In a robot's wrist an idler gear passes the drive from motor to reducer. It turns on a 6201 ball bearing (12 × 32 × 10) and needs a fixed axle, 300 a year.

Datum is the milled face of the aluminium wrist casting. At the axle's place it has a 14 H7 bore, 5 mm deep, with an M6 thread at its bottom. The bearing must sit from 16 to 26 mm above the face, so that the gear lines up with its neighbours. A washer 18 mm across lies over the bearing's outer side.

Motor, idler and reducer wheel stand in one line. At the motor's peak of 5 Nm, on a pinion of 18 mm pitch radius, both meshes push the idler the same way. It runs in grease under a cover.

Each mesh pushes with 5 / 0.018 = 278 N, so the axle takes 556 N. The bearing's middle is 21 mm above the casting, which makes 11.7 Nm at the face.

I put that into a broad foot, not a thin pin. A 24 mm column stands on the face, and one long M6 screw through a 6.6 mm bore pulls it down. About 1 kN of preload already keeps the foot from tipping. A 13.96 mm spigot, 4 mm long, finds the bore and sets the gear centres.

Near the top the column steps down to 16 mm for its last 3 mm, so that it touches only the bearing's inner ring. The 12.01 mm journal grips that ring lightly. At its root the stress is about 18 MPa, which C45 hardly notices.

All diameters share one axis, so it is turned from bar, then blackened.

The model, in build123d:

```python
"""Idler stud."""

import math
from build123d import *

CLEAR = {3: 3.4, 4: 4.5, 5: 5.5, 6: 6.6, 8: 9, 10: 11, 12: 13.5, 16: 17.5, 20: 22}  # ISO 273
SLIP = 0.04
K5 = 0.01
GEAR_FACE = 92
GEARS_5_Y = 108
IDLER_BEARING = (12, 32, 10)


def sketch(corners, at=Plane.XY):
    """A face through corners (x, y) or (x, y, radius)."""
    edges, ends = [], []
    for before, corner, after in zip(corners[-1:] + corners[:-1], corners, corners[1:] + corners[:1]):
        c = Vector(*corner[:2])
        if len(corner) > 2 and corner[2]:
            u, v = ((Vector(*other[:2]) - c).normalized() for other in (before, after))
            half, r = math.radians(u.get_angle(v)) / 2, corner[2]
            a, b = (c + way * (r / math.tan(half)) for way in (u, v))
            edges.append([Edge.make_three_point_arc(a, c + (u + v).normalized() * (r / math.sin(half) - r), b)])
        else:
            a = b = c
            edges.append([])
        ends.append((a, b))
    for arc, (_, start), (end, _) in zip(edges, ends, ends[1:] + ends[:1]):
        if (end - start).length > 1e-6:
            arc.append(Edge.make_line(start, end))
    return at * Face(Wire([edge for pair in edges for edge in pair]))


def spun(profile, at=Plane.XY, mode=Mode.ADD):
    """A profile of (radius, height) revolved about the plane's normal."""
    revolve(at * sketch(profile, Plane.XZ.rotated((0, 0, 40))), Axis(at.origin, at.z_dir), mode=mode)


def noted(p, **feature):
    vars(p).setdefault("features", []).append(feature)


def finished(p):
    part = p.part
    part.features = vars(p).get("features", [])
    return part


def stepped(steps, side):
    """Half the outline of (diameter, from, to) steps, with lead-ins; side is 1 for a shaft and -1 for a bore."""
    out, c = [], 0.5
    for k, (d, z0, z1) in enumerate(steps):
        first, last = (not 0 <= j < len(steps) or side * (d - steps[j][0]) > 1.5 for j in (k - 1, k + 1))
        out += [(d / 2 - side * c, z0), (d / 2, z0 + c)] if first else [(d / 2, z0)]
        out += [(d / 2, z1 - c), (d / 2 - side * c, z1)] if last else [(d / 2, z1)]
    return out


def turned(p, outside, inside=()):
    shaft, bore = stepped(outside, 1), stepped(inside, -1)
    spun(shaft + (bore[::-1] or [(0, shaft[-1][1]), (0, shaft[0][1])]))
    noted(p, kind="turned", outside=shaft, inside=bore)


with BuildPart() as p:
    rise = GEARS_5_Y - GEAR_FACE
    turned(p, [(14 - SLIP, -4, 0), (24, 0, rise - 3), (16, rise - 3, rise), (IDLER_BEARING[0] + K5, rise, rise + IDLER_BEARING[2])], [(CLEAR[6], -4, rise + IDLER_BEARING[2])])

result = finished(p)
```
